The top of a small servo's case closes the gear room and carries the output shaft. Heights are from the case's base, x from the gear pin.

It sits on the middle case at 19.5, 28 by 13.8 mm, over a lip 0.8 high and 26.04 by 11.84 outside. Four 1.4 mm screws rise at x ±12.25, y ±5.15, with tips at 23.15.

At x -7 turn two wheels, 11.4 across (20.5 to 21.7) and 11.3 (24.4 to 28.8). Above them come a 6.4 mm shoulder ending at 28.9 and a 5 mm neck. A hub 9.4 mm across turns from 30.9 up. The neck takes up to 48 N when the steering link stalls the output, and up to 75 N when the end stop does. The 1.2 mm pin ends at 30.3; its gears are 11.2 across up to 24.2 and 4.2 up to 28.9. The output must stop at 55° each way, at 0.18 N m; its wheel has a relief on the -x side with its floor at 27.5, made for a 2 mm stop.

A mounting cover bears down at 27 from x 4.3 on. The chassis has a groove 1.6 by 0.6 mm, centred at 20.2, across the back. Make 200,000 a year, for dusty ground.

The neck's load decides the top. A collar lengthens its 5.06 mm bore to 1.7 mm, of which 1.55 bears, so 75 N gives 75 / (5 × 1.55) = 9.7 MPa. PA6-GF30 is stiff enough, and the collar still stops 0.2 mm under the hub.

The wheels nearly fill the width. A round room of 11.9 mm scallops the screw posts and side walls a little and leaves at least 0.19 mm round the wheels. A small boss on the roof gives the pin a blind hole, closed to dust.

The end stop is 2 mm wide, hangs from the roof and is tied to the end wall. At about 4.5 mm radius it takes 0.18 / 0.0045 = 40 N. The teeth, at 5.2 mm on the other side, push the output the same way with 0.18 / 0.0052 = 35 N; the neck is reckoned to take the whole 75 N.

Beyond the pin the roof drops to 27 for the cover. That deck also has a shallow recess, a dimple and an end step. A band 1.4 high and 0.5 proud enters the chassis groove and fades out toward the front. The part is moulded along the shaft, with 1.2 mm pilot holes for the screws.

The model, in build123d:

```python
"""Top case."""

import math
from build123d import *

CASE_L, CASE_H, CORNER_R, EDGE_R = 28, 30, 0.8, 0.6
CASE_W = 13.8  # thickness
WALL, INNER_R, DRAFT, FIT, LEAD_IN = 1, 0.25, 0.6, 0.05, 0.3  # draft in degrees; FIT is a pilot's play
LEAN = math.tan(math.radians(DRAFT))
TOP_SEAM = 19.5
BAND_H, BAND_PROUD = 1.4, 0.5
LOW_DECK, BULGE_R = 27, 3.9
END_STEP_X, END_STEP_Z, END_STEP_RUN, END_STEP_FALL = 12.1, 25.4, 0.9, 8  # the last in degrees
RECESS_X, RECESS_L, RECESS_W, RECESS_DEEP = 8.7, 5.6, 11, 0.5
DIMPLE_X, DIMPLE_D, DIMPLE_DEEP = 9, 2.1, 0.7  # a blind hole
BOSS_D, BOSS_H = 2.8, 1
COLLAR_D, COLLAR_TOP_D, COLLAR_H = 7.6, 6.6, 0.7
CEILING = CASE_H - WALL
DECK_TOP = 19.1
SCREW_X, SCREW_Y = CASE_L / 2 - 1.75, CASE_W / 2 - 1.75
SCREW_L = 22
SCREW_HEAD_H = 1.15
SCREW_PILOT = 1.2
POST_R = 1.5
TIP_ROOM = 0.7
SCREWS = [(i * SCREW_X, j * SCREW_Y) for i in (-1, 1) for j in (-1, 1)]
STAGES = [(0.3, 7, 0.55, 35, -0.01, 0.9), (0.3, 10, 0.45, 36, -0.1, 1.2), (0.3, 12, 0.45, 34, -0.1, 2.2), (0.4, 8, 0.5, 26, 0.05, 4.4)]
OUTPUT_X = -7
WHEEL_GAP = 0.25
END_PLAY = 0.05
BORE_MOUTH = 0.15
WHEEL_Z = [DECK_TOP + WHEEL_GAP + sum(s[5] + WHEEL_GAP for s in STAGES[:k]) for k in range(4)]
WHEEL_ROOM_D = 11.9  # in the top case round the output's axis, where the wheels pass the screw posts
PIN_D, PIN_L, PIN_Z, PIN_PRESS = 1.2, 12, 18.3, 0.012  # held tight at both ends, in blind holes of the deck and the top case
NECK_D = 5
NECK_PLAY = 0.06
THRUST_D = 6.4
STOP_W = 2
STOP_DEEP = 1.3
STOP_Z = WHEEL_Z[3] + STAGES[3][5] - STOP_DEEP  # floor of the relief that the case's stop stands in
STANDING = (Align.CENTER, Align.CENTER, Align.MIN)
HANGING = (Align.CENTER, Align.CENTER, Align.MAX)
UP = (0, 0, 1)


def level(z):
    return Plane.XY.offset(z)


def both_sides(half):
    return [*half, *((-x, z) for x, z in reversed(half))]


def outline(points, plane, radius=0):
    with BuildSketch(plane) as sketch:
        Polygon(*points, align=None)
        if radius:
            fillet(sketch.vertices(), radius)
    return sketch.sketch


def drafted(sketch, amount, angle=DRAFT, axis=UP):
    """An extrusion along the axis that narrows away from its sketch."""
    way = Vector(axis) * math.copysign(1, amount)
    with BuildPart() as prisms:
        for profile in sketch.faces():
            with BuildPart() as prism:
                extrude(profile, amount=abs(amount), dir=way)
                walls = [face for face in prism.faces() if abs(face.normal_at().dot(way)) < 0.01]
                draft(walls, Plane(profile.center(), z_dir=way), angle)
    return prisms.part


def case_outline(z):
    with BuildSketch(level(z)) as sketch:
        RectangleRounded(CASE_L, CASE_W, CORNER_R)
    return sketch.sketch


def bore(d, z0, z1, mouth=LEAD_IN):
    """A round hole from z0 to z1, with a lead-in of that size at z0."""
    way = math.copysign(1, z1 - z0)
    with BuildPart() as hole:
        revolve(outline([(0, z0), (d / 2 + mouth, z0), (d / 2, z0 + way * mouth), (d / 2, z1), (0, z1)], Plane.XZ), Axis.Z)
    return hole.part


def corner_blocks(z, r):
    """The four corners of the case, out to a radius r round each screw."""
    with BuildSketch(level(z)) as sketch:
        with GridLocations(CASE_L, CASE_W, 2, 2):
            RectangleRounded(CASE_L - 2 * (SCREW_X - r), CASE_W - 2 * (SCREW_Y - r), r)
    return sketch.sketch


def room(z, inset=0):
    """The inside of the case between its screw posts."""
    with BuildSketch(level(z)) as sketch:
        Rectangle(CASE_L - 2 * (WALL + inset), CASE_W - 2 * (WALL + inset))
        add(corner_blocks(0, POST_R + inset), mode=Mode.SUBTRACT)
        fillet([v for v in sketch.vertices() if abs(v.X) > SCREW_X + 0.1 or abs(v.Y) > SCREW_Y + 0.1], INNER_R + FIT)
    return sketch.sketch


def hollow(z0, z1):
    """The room from a part's open rim at z0 to its floor at z1, drafted and with round inside corners."""
    with BuildPart() as space:
        add(drafted(room(z0), z1 - z0))
        fillet(space.edges().filter_by_position(Axis.Z, z1 - 0.01, z1 + 0.01), INNER_R - FIT)
    return space.part


def low_end(z, inset):
    """What the low deck leaves free beside the gear tower."""
    with BuildSketch(level(z)) as sketch:
        with Locations((-inset, 0)):
            Rectangle(CASE_L, 2 * CASE_W, align=(Align.MIN, Align.CENTER))
        Circle(BULGE_R - inset, mode=Mode.SUBTRACT)
        fillet([v for v in sketch.vertices() if abs(v.Y) < BULGE_R + 0.1], INNER_R)
    return sketch.sketch


def wheel_room():
    """What the second and the output wheel need in the top case; it scallops two screw posts and the side walls."""
    with BuildPart() as space:
        with Locations((OUTPUT_X, 0, TOP_SEAM)):
            Cone(WHEEL_ROOM_D / 2, WHEEL_ROOM_D / 2 - (CEILING - TOP_SEAM) * LEAN, CEILING - TOP_SEAM, align=STANDING)
        fillet(space.edges().group_by(Axis.Z)[-1], INNER_R - FIT)
    return space.part


fall = (CASE_L - END_STEP_X - END_STEP_RUN) * math.tan(math.radians(END_STEP_FALL))
step = [(END_STEP_X, CASE_H), (END_STEP_X, LOW_DECK), (END_STEP_X + END_STEP_RUN, END_STEP_Z), (CASE_L, END_STEP_Z - fall), (CASE_L, CASE_H)]
with BuildPart() as case:
    add(drafted(case_outline(TOP_SEAM), CASE_H - TOP_SEAM))
    add(drafted(low_end(CASE_H, 0), LOW_DECK - CASE_H), mode=Mode.SUBTRACT)
    fillet(case.edges().group_by(Axis.Z)[-1], EDGE_R)
    fillet([e for e in case.edges().filter_by_position(Axis.Z, LOW_DECK - 0.01, LOW_DECK + 0.01) if e.center().X > BULGE_R + 1], EDGE_R)
    extrude(outline(step, Plane.XZ), amount=CASE_W, both=True, mode=Mode.SUBTRACT)
    # The band runs across the back and fades out along both ends, so that the cover lies flat.
    band = both_sides([(CASE_L / 2 + BAND_PROUD, CASE_W / 2 + BAND_PROUD), (CASE_L / 2 - FIT, FIT - CASE_W / 2)])
    extrude(outline(band, level(TOP_SEAM), CORNER_R), amount=BAND_H, dir=UP)
    with Locations((OUTPUT_X, 0, CASE_H)):
        Cone(COLLAR_D / 2, COLLAR_TOP_D / 2, COLLAR_H, align=STANDING)
    with Locations((0, 0, CASE_H)):
        Cylinder(BOSS_D / 2, BOSS_H, align=STANDING)
    fillet(case.edges().group_by(Axis.Z)[-1], INNER_R)
    with BuildPart(mode=Mode.SUBTRACT):  # gear room, whose roof follows the outside
        add(hollow(TOP_SEAM, CEILING))
        add(wheel_room())
        add(drafted(low_end(CEILING, WALL), LOW_DECK - WALL - CEILING), mode=Mode.SUBTRACT)
        start, under_recess, under_step = RECESS_X - RECESS_L / 2, LOW_DECK - RECESS_DEEP - WALL, END_STEP_Z - WALL
        roof = [(start - WALL, LOW_DECK), (start, under_recess), (END_STEP_X - END_STEP_RUN, under_recess), (END_STEP_X, under_step), (CASE_L, under_step - fall), (CASE_L, LOW_DECK)]
        extrude(outline(roof, Plane.XZ), amount=CASE_W, both=True, mode=Mode.SUBTRACT)
        with Locations((DIMPLE_X, 0, under_recess)):
            Cylinder(DIMPLE_D / 2 + WALL, DIMPLE_DEEP, align=HANGING, mode=Mode.SUBTRACT)
    with BuildSketch(level(CEILING)):  # end stop of the output gear, tied to the end wall
        with Locations((WALL / 2 - CASE_L / 2, 0)):
            Rectangle(OUTPUT_X - THRUST_D / 2 - WHEEL_GAP + CASE_L / 2 - WALL / 2, STOP_W, align=(Align.MIN, Align.CENTER))
    extrude(amount=STOP_Z + WHEEL_GAP - CEILING)
    with BuildSketch(level(LOW_DECK)):
        with Locations((RECESS_X, 0)):
            RectangleRounded(RECESS_L, RECESS_W, INNER_R)
    extrude(amount=-RECESS_DEEP, mode=Mode.SUBTRACT)
    with Locations((DIMPLE_X, 0, LOW_DECK - RECESS_DEEP)):
        Cylinder(DIMPLE_D / 2, DIMPLE_DEEP, align=HANGING, mode=Mode.SUBTRACT)
    with Locations((OUTPUT_X, 0)):
        add(bore(NECK_D + NECK_PLAY, CEILING, CASE_H + COLLAR_H, BORE_MOUTH), mode=Mode.SUBTRACT)
    add(bore(PIN_D - PIN_PRESS, CEILING, PIN_Z + PIN_L + END_PLAY, BORE_MOUTH), mode=Mode.SUBTRACT)
    with Locations(*SCREWS):
        add(bore(SCREW_PILOT, TOP_SEAM, SCREW_HEAD_H + SCREW_L + TIP_ROOM, 0.2), mode=Mode.SUBTRACT)

result = case.part
```
